With the charger's front off, a fitter's fingers must not reach 230 V parts on the board. Coordinates are on the board's component face, from the housing's centre, with height above that face.

Mains parts lie below a line through (−79, −1), (26, −1), (41, 20), (41, 36) and (78, 36). The signal sockets above it must stay open. The tallest mains part is a sensor of 26.5 mm at (42, −76). A module 25.4 mm wide and 21.5 mm high crosses the line at X 56.6.

Fixing points for 2.9 mm screws, shared with the board, are at (−69, −14), (−22, −110), (28, −112) and (65, −63). Three 6 mm² cores leave near (50, −92) and need an anchor against tugs. The housing wall stands 2.4 mm outside the board's edge, and 4.5 mm at 40 mm height. In the corner beyond X −31 and below Y −85 it turns in to make room for the lead, and there comes as near as 1.1 mm, and 1.8 mm at 40 mm height. Air inside: up to 65 °C. Yearly: 30,000.

Flat cover, closed edge: a 2 mm plate lies 36 mm over the board, and a skirt follows the line between mains and signals down to 1.5 mm from the board. The plate leaves 9.5 mm over the sensor for the cores to bend.

It is moulded in PC, which insulates, holds its shape at 65 °C and comes in a flame-retardant grade. Four hollow legs stand on the board at the shared fixing points. The screw heads sit deep in them, 3.5 mm above the board, so 13 mm screws are long enough to hold guard and board together.

The cores leave through a slot 27 mm long but only 11 mm wide, less than a 12 mm test finger. It runs from Y −73 to Y −100 and no farther, because the plate's edge bends round a lid bolt at (69, −114). A slot of 38 mm would break out through that edge over its last 11 mm: only the housing wall would close its outer side there, and a sharp point of the plate would stand beside the cores. At 27 mm, 2 mm of plate is left round its end. Beside it, two small slots leave a bridge for a cable tie. A notch in the skirt passes the module with about 1 mm to spare.

The model, in CadQuery:

```python
"""Guard. Covers all mains parts, and leaves the installer's signal sockets free."""

import math
import cadquery as cq

HALF_W = 100.5
HALF_H = 152.5
WALL = 2.5
DRAFT = 0.6
SEAL_INSET, SEAL_BOTTOM, SIDE_R, CORNER_R, DETOUR = 10, -130.5, 550, 75, 11
LOWER_BOLT = (69, -114)
BAY_X = 34.5
BAY_Y = -88
GUARD_H = 38
GUARD_T = 2
GUARD_SEAT = 3.5
GUARD_SCREWS, GUARD_SKIRT = [(-69, -14), (-22, -110), (28, -112), (65, -63)], [(-79, -1), (26, -1), (41, 20), (41, 36), (78, 36)]
LINK_X, LINK_SLOT_Y, LINK_SLOT_W, LINK_TIE_Y = 50, -86.5, 11, -62  # the slot is too narrow for a finger
MODULE_X, MODULE_W, MODULE_H = 56.6, 25.4, 21.5  # the mains module, which passes under the skirt


def tan(degrees):
    return math.tan(math.radians(degrees))


def posts(d, root, tip, draft):
    """Round bosses or holes at the screws, d across at the tip and wider toward the root above it."""
    length = root - tip
    cone = cq.Solid.makeCone(d / 2, d / 2 + length * tan(draft), length, cq.Vector(0, 0, tip))
    return cq.Workplane("XY").pushPoints(GUARD_SCREWS).eachpoint(lambda loc: cone.moved(loc))


def toward(center, point, distance):
    """The x and y of the point at a distance from center, in the direction of point."""
    p = center + (point - center).normalized() * distance
    return (p.x, p.y)


def plan(inset, corner):
    """The lower part of the seal's line, which passes inside the lid bolts, moved in by inset."""
    # centres of the side's arc, of the corner's arc and of the detour around the bolt
    side = cq.Vector(HALF_W - SEAL_INSET - SIDE_R, 0)
    turn_y = SEAL_INSET + CORNER_R - HALF_H
    turn = cq.Vector(side.x + math.sqrt((SIDE_R - CORNER_R) ** 2 - turn_y**2), turn_y)
    bolt = cq.Vector(*LOWER_BOLT)

    # centre of the rounding between the corner and the detour
    gap = bolt - turn
    r1, r2 = CORNER_R - corner, DETOUR + corner
    along = (r1**2 - r2**2 + gap.Length**2) / (2 * gap.Length)
    across = math.sqrt(r1**2 - along**2)
    u = gap.normalized()
    nose = turn + u * along + cq.Vector(-u.y, u.x) * across

    bottom, detour, r = SEAL_BOTTOM + inset, DETOUR + inset, corner - inset
    x, top = bolt.x - detour, 50
    return (
        cq.Workplane("XY")
        .moveTo(0, bottom)
        .lineTo(x - r, bottom)
        .tangentArcPoint((x, bottom + r), relative=False)
        .lineTo(x, bolt.y)
        .tangentArcPoint(toward(bolt, nose, detour), relative=False)
        .tangentArcPoint(toward(turn, nose, CORNER_R - inset), relative=False)
        .tangentArcPoint(toward(side, turn, SIDE_R - inset), relative=False)
        .tangentArcPoint((side.x + math.sqrt((SIDE_R - inset) ** 2 - top**2), top), relative=False)
        .lineTo(0, top)
        .close()
        .extrude(GUARD_H)
        .mirror("YZ", union=True)
    )


# the skirt, the screw posts and the plate
path = cq.Wire.makePolygon([cq.Vector(x, y, GUARD_H - GUARD_T) for x, y in GUARD_SKIRT]).fillet(2.2)
skirt = (
    cq.Workplane("XY", origin=(0, 0, GUARD_H - GUARD_T))
    .add(path)
    .toPending()
    .offset2D(1)
    .extrude(1.5 + GUARD_T - GUARD_H, taper=DRAFT)
)
plate = cq.Workplane("XY", origin=(0, 0, GUARD_H - GUARD_T)).circle(HALF_H).extrude(GUARD_T)
guard = (
    plate.union(skirt)
    .union(posts(10.5, GUARD_H - 1, 0, 1))
    .edges(
        cq.selectors.BoxSelector(
            (-HALF_W, -HALF_H, GUARD_H - GUARD_T - 0.1),
            (HALF_W, HALF_H, GUARD_H - GUARD_T + 0.1),
            boundingbox=True,
        )
    )
    .fillet(GUARD_T / 2)
)

# the plate's outline
bay = (
    cq.Workplane("XY")
    .box(100, 100, GUARD_H, centered=False)
    .edges("|Z")
    .fillet(3)
    .translate((WALL + 1.5 - BAY_X - 100, BAY_Y + WALL + 3 - 100, 0))
)
edge = [(x - 2.2, y + 2.2) for x, y in GUARD_SKIRT]
beyond = (
    cq.Workplane("XY")
    .polyline([(-HALF_W, edge[0][1]), *edge[1:-1], (HALF_W, edge[-1][1]), (HALF_W, HALF_H), (-HALF_W, HALF_H)])
    .close()
    .extrude(GUARD_H)
)
# way out for the supply link; a longer slot would break out through the edge at the lid bolt
link_slot = cq.Workplane("XY").center(LINK_X, LINK_SLOT_Y).slot2D(27, LINK_SLOT_W, 90).extrude(GUARD_H)
# leaves a bridge for the link's cable tie
link_tie = cq.Workplane("XY").center(LINK_X, LINK_TIE_Y).rarray(12, 1, 2, 1).rect(2.5, 6).extrude(GUARD_H)
outline = plan(8.5, 16).cut(bay).cut(beyond).cut(link_slot).cut(link_tie)
guard = guard.intersect(outline)

more = 2 * (MODULE_H + 1) * tan(DRAFT)
module = (
    cq.Workplane("XY")
    .center(MODULE_X, GUARD_SKIRT[-1][1])
    .rect(MODULE_W + 2 + more, 4 + more)
    .extrude(MODULE_H + 1, taper=DRAFT)
)
screw_holes = cq.Workplane("XY").pushPoints(GUARD_SCREWS).circle(3.3 / 2).extrude(GUARD_SEAT)
guard = guard.cut(module).cut(posts(7, GUARD_H, GUARD_SEAT, 1)).cut(screw_holes)

result = guard
```
